A cart's electrical box, 480 mm wide and 430 mm long, needs a removable top that keeps out dust and splashes. Its two 430 mm sides have flat inward rims, 25 mm wide, with M5 nuts at x = ±226 and y = -180, 0 and 180 mm from the centre, while the ends offer only the bare 2 mm edges of the end panels; a 3 mm sponge gasket lies on top, with 2 mm spacer rings at the screws. The box slides out through an opening 20 mm above its rims, and forty are built a year.

The hard place to seal is each end, where 452 mm lies between screws and the gasket rests on a thin edge. The lid has to press there by its own stiffness. I use 3 mm DC01 sheet, which is 3.4 times as stiff in bending as 2 mm.

A flat sheet keeps it simple: 476 x 438 mm with 3 mm corners. It runs 4 mm past each end panel, so the gasket covers the whole edge. At the sides it stops 2 mm short, inside the rounded bend of the box.

Six 5.5 mm holes match the nuts. The spacer rings set the gap, so tightening the screws can't crush the sponge. With gap and button heads, the lid uses under 8 mm of the 20 mm of headroom. It is laser-cut and powder coated.

CAD program (CadQuery, mm):

```python
"""Box lid."""

import cadquery as cq

BOX_W = 480
BOX_L = 430
BOX_T = 2
LID_SCREWS = [(x, y) for x in (-226, 226) for y in (-180, 0, 180)]
LID_T = 3
CLEAR = {3: 3.4, 4: 4.5, 5: 5.5, 6: 6.6, 8: 9, 10: 11, 12: 13.5, 16: 17.5}

lid = (
    cq.Workplane("XY")
    .box(BOX_W - 2 * BOX_T, BOX_L + 8, LID_T, centered=(True, True, False))
    .edges("|Z")
    .fillet(3)
    .faces(">Z")
    .workplane(origin=(0, 0, LID_T))
    .pushPoints(LID_SCREWS)
    .hole(CLEAR[5])
)

result = lid
```
